- Deck of a robot gripper for bags and pallets; everything hangs from it. Carries 98 kg in dust; 60 a year.
- Datum: centre of top face, mm. * repeats after half a turn.
- Robot adapter: eight M12 on Ø140, 15° and 45° either side of X; Ø8 pins x ±70; spigot Ø16.
- Walls below: M6 at x ±148, ±186, y ±174; Ø6 pins x ±167.
- Lifter brackets: M8 at x ±87.5, ±127.5, y ±158.5, ±178.5, but M6 at (127.5, 158.5)*; Ø8 pins x ±107.5.
- Cylinder mounts, M6: below, x −150, −186, y 54, 132*; above, x 150, 186, y 95, 135*.
- Hold-down: M8, x 0, ±40, y ±170.
- Air inlets G1/4: x 148, 195, y ±32. Check valves below: M4, x ±95, y ±24; bleed buttons Ø5, x ±107. Distributor below: M4, (−127, 0), (−193, 0). Spare valve face above: M4, x −112, −195, y ±53.
- Socket M16x1.5: (0, 128). Grommets Ø20: (70, 115)*.
- Housing 420 × 382, corners R20; 5 mm covers flush all round, held by M4 in the rim, 7.5 below the top: x 0, ±136 front and rear; y 0, ±165 at the ends.

One plate has to place a robot adapter, two walls and a pallet lifter relative to each other, so I mill it from 6061 and cut the robot face and the holes that open upward in one set-up. The grommets' recesses and the blind M4 holes for the check valves and the distributor are cut from below, and the rim's M4 holes are tapped in a jig.

It is 15 mm thick, which gives the M12 screws 1.25 diameters of thread. The rim is stepped in by 5 mm on all four sides, and the covers sit flush between the rounded corners. A Ø5 relief at each step lets in the covers' square edges.

Each wall has two pins. One gets a round hole, the other a slot along X, so the pair locates without fighting over its spacing. Below each grommet a Ø26 recess thins the plate to 4 mm for the rubber lip to snap behind. The rows of spare M5 holes are blind, to keep dust out.

The part in CadQuery (millimetres):

```python
"""Top plate."""

import math
import cadquery as cq

BOTH = (1, -1)
LEAD_IN = 0.5
POINT = 0.3  # a drill's cone, in diameters
PITCH = {4: 0.7, 5: 0.8}
CLEARANCE = {6: 6.6}
COUNTERBORE = {6: (11, 6.5)}
G_QUARTER = 13.16  # ISO 228 G1/4
HALF_X = 210
HALF_Y = 191
CORNER_R = 20
PLATE_T = 15
COVER_T = 5
EAR_X, EAR_Y = HALF_X - CORNER_R, HALF_Y - CORNER_R
CORE_X, CORE_Y = HALF_X - COVER_T, HALF_Y - COVER_T
EAR_RELIEF_D, EAR_RELIEF_OUT = 5, 1.2  # lets the covers' square edges into the corners
WALL_SCREW_X, WALL_DOWEL_X, WALL_SCREW_Y, WALL_DOWEL_D = (148, 186), 167, 174, 6
DOWEL_SLOT = (8, WALL_DOWEL_D + 0.02)  # takes each wall's second dowel
RIM_Z = -PLATE_T / 2
FACE_RIM_X = (-136, 0, 136)
END_SCREW_Y = 165
COVER_THREAD = 8.2
HOOD_Y = 93
ROBOT_PCD, ROBOT_SCREW, ROBOT_ANGLES, ROBOT_DOWEL_D = 140, 12, (15, 45), 8
PILOT_D, PILOT_DEPTH = 16, 8  # H7, centres the adapter
LIFTER_X, LIFTER_Y, LIFTER_GRID, LIFTER_DOWEL_D = 107.5, 168.5, 20, 8
HOLD_DOWN_X, HOLD_DOWN_Y = (-40, 0, 40), 170
VALVE_FACE_X, VALVE_FACE_Y = (-112, -195), 53
PAD_X, PAD_HALF = (150, 186), 20
SPARE_HOLES = [(-60, 90), (-75, 90), (-60, 160), (-75, 160), (-150, 95), (-186, 95), (-135, 80), (-108, 80), (-27, 80), (0, 80), (-27, 55), (0, 55), (-135, 55), (-123, -90)]
ODD_SPARE_HOLE = (108, -55)
INLETS = [(x, s * 32) for x in (148, 195) for s in BOTH]
SOCKET_AT, SOCKET_THREAD = (0, 128), 16  # beside the adapter, where a hand reaches the plug
GROMMET_AT, GROMMET_D, GROMMET_WEB, GROMMET_RELIEF_D = (70, 115), 20, 4, 26
BLOCK_X = 95
BLOCK_SCREW_Y = 24
BLEED_X = 107
BLEED_D = 5
BOX_X = -160
BOX_SCREW_X = 33
CHEEK_Y = 39
HOOK_CYL_Y = 115


def polar(r, angle):
    return r * math.cos(math.radians(angle)), r * math.sin(math.radians(angle))


def blind_taps(d, depth, plane, points):
    """Cutters for blind tapped holes, going in against the plane's normal."""
    pilot = round(d - PITCH[d], 1)
    pilot_depth = depth + round(1.6 * PITCH[d] + 0.05, 1)
    cutter = (
        cq.Workplane("XZ")
        .polyline([
            (0, 0),
            (d / 2, 0),
            (d / 2, -depth),
            (pilot / 2, -depth),
            (pilot / 2, -pilot_depth),
            (0, -pilot_depth - POINT * pilot),
        ])
        .close()
        .revolve(360, (0, 0, 0), (0, 1, 0))
        .val()
    )
    return cq.Workplane(plane).pushPoints(points).eachpoint(lambda loc: cutter.moved(loc), True)


QUARTERS = [(s, t) for s in BOTH for t in BOTH]
WALL_SCREWS = [(s * x, t * WALL_SCREW_Y) for s, t in QUARTERS for x in WALL_SCREW_X]
WALL_DOWELS = [(s * WALL_DOWEL_X, s * WALL_SCREW_Y) for s in BOTH]
CHEEK_SCREWS = [(-s * x, s * (HOOD_Y + t * CHEEK_Y)) for s, t in QUARTERS for x in PAD_X]
YOKE_SCREWS = [(s * x, s * (HOOK_CYL_Y + t * PAD_HALF)) for s, t in QUARTERS for x in PAD_X]
LIFTER_GRID_POINTS = [(s * (LIFTER_X + i * LIFTER_GRID), t * (LIFTER_Y + j * LIFTER_GRID / 2)) for s, t in QUARTERS for i in BOTH for j in BOTH]
LIFTER_M6 = [(s * (LIFTER_X + LIFTER_GRID), s * (LIFTER_Y - LIFTER_GRID / 2)) for s in BOTH]
LIFTER_M8 = [p for p in LIFTER_GRID_POINTS if p not in LIFTER_M6]
LIFTER_DOWELS = [(s * LIFTER_X, t * (LIFTER_Y + j * LIFTER_GRID / 2)) for s, t in QUARTERS for j in BOTH]
BLOCK_SCREWS = [(s * BLOCK_X, t * BLOCK_SCREW_Y) for s, t in QUARTERS]
BOX_SCREWS = [(BOX_X + s * BOX_SCREW_X, 0) for s in BOTH]
EAR_RELIEFS = [(s * x, t * y) for s, t in QUARTERS for x, y in ((EAR_X - EAR_RELIEF_OUT, CORE_Y + EAR_RELIEF_OUT), (CORE_X + EAR_RELIEF_OUT, EAR_Y - EAR_RELIEF_OUT))]
ROBOT_SCREWS = [polar(ROBOT_PCD / 2, half + s * a) for half in (0, 180) for s in BOTH for a in ROBOT_ANGLES]
ROBOT_DOWELS = [(s * ROBOT_PCD / 2, 0) for s in BOTH]
HOLD_DOWNS = [(x, t * HOLD_DOWN_Y) for t in BOTH for x in HOLD_DOWN_X]
GROMMETS = [(s * GROMMET_AT[0], s * GROMMET_AT[1]) for s in BOTH]


def top_outline():
    return (
        cq.Sketch()
        .rect(2 * HALF_X, 2 * HALF_Y)
        .vertices()
        .fillet(CORNER_R)
        .reset()
        .push([(0, HALF_Y), (0, -HALF_Y)])
        .rect(2 * EAR_X, 2 * COVER_T, mode="s")
        .reset()
        .push([(HALF_X, 0), (-HALF_X, 0)])
        .rect(2 * COVER_T, 2 * EAR_Y, mode="s")
        .reset()
    )


def make_top_plate():
    # plate and adapter pilot
    plate = (
        cq.Workplane("XY")
        .placeSketch(top_outline())
        .extrude(-PLATE_T)
        .pushPoints([(0, 0)])
        .hole(PILOT_D, PILOT_DEPTH)
        .faces(">Z")
        .edges(cq.selectors.RadiusNthSelector(0))
        .chamfer(LEAD_IN)
    )

    # wall dowels and their slots, with lead-ins underneath
    slots = (
        cq.Workplane("XY")
        .pushPoints([(-x, y) for x, y in WALL_DOWELS])
        .slot2D(*DOWEL_SLOT)
        .extrude(-PLATE_T)
    )
    plate = (
        plate.pushPoints(WALL_DOWELS)
        .cskHole(WALL_DOWEL_D, WALL_DOWEL_D + 2 * LEAD_IN, 90)
        .cut(slots)
    )
    mouths = [edge for wire in plate.faces("<Z").val().innerWires() for edge in wire.Edges()]
    plate = plate.newObject(mouths).chamfer(LEAD_IN)

    # holes through the plate
    plate = (
        plate.pushPoints(ROBOT_DOWELS)
        .cskHole(ROBOT_DOWEL_D, ROBOT_DOWEL_D + 2 * LEAD_IN, 90)
        .pushPoints(LIFTER_DOWELS)
        .cskHole(LIFTER_DOWEL_D, LIFTER_DOWEL_D + 2 * LEAD_IN, 90)
        .pushPoints(WALL_SCREWS + CHEEK_SCREWS)
        .cboreHole(CLEARANCE[6], *COUNTERBORE[6])
        .pushPoints(ROBOT_SCREWS)
        .hole(ROBOT_SCREW)
        .pushPoints(LIFTER_M8 + HOLD_DOWNS)
        .hole(8)
        .pushPoints(LIFTER_M6 + YOKE_SCREWS)
        .hole(6)
        .pushPoints(INLETS)
        .hole(G_QUARTER)
        .pushPoints([SOCKET_AT])
        .hole(SOCKET_THREAD)
        .pushPoints(GROMMETS)
        .hole(GROMMET_D)
        .pushPoints([(s * BLEED_X, 0) for s in BOTH])
        .hole(BLEED_D + 1)
        .pushPoints(EAR_RELIEFS)
        .hole(EAR_RELIEF_D)
    )

    # grommet reliefs from below
    reliefs = (
        cq.Workplane("XY", origin=(0, 0, -PLATE_T))
        .pushPoints(GROMMETS)
        .circle(GROMMET_RELIEF_D / 2)
        .extrude(PLATE_T - GROMMET_WEB)
    )
    plate = plate.cut(reliefs)

    # blind threads in the top and the underside
    top = cq.Plane.XY()
    underside = cq.Plane((0, 0, -PLATE_T), (1, 0, 0), (0, 0, -1))
    spares = [(s * x, s * y) for s in BOTH for x, y in SPARE_HOLES] + [ODD_SPARE_HOLE]
    valve_faces = [(x, t * VALVE_FACE_Y) for x in VALVE_FACE_X for t in BOTH]
    plate = (
        plate.cut(blind_taps(5, 10, top, spares))
        .cut(blind_taps(4, 9, top, valve_faces))
        .cut(blind_taps(4, 9, underside, BLOCK_SCREWS + BOX_SCREWS))
    )

    # cover threads in the rim
    for s in BOTH:
        face = cq.Plane((0, s * CORE_Y, RIM_Z), (1, 0, 0), (0, s, 0))
        end = cq.Plane((s * CORE_X, 0, RIM_Z), (0, 1, 0), (s, 0, 0))
        plate = plate.cut(blind_taps(4, COVER_THREAD, face, [(x, 0) for x in FACE_RIM_X]))
        plate = plate.cut(blind_taps(4, COVER_THREAD, end, [(y, 0) for y in (-END_SCREW_Y, 0, END_SCREW_Y)]))
    return plate


result = make_top_plate()
```
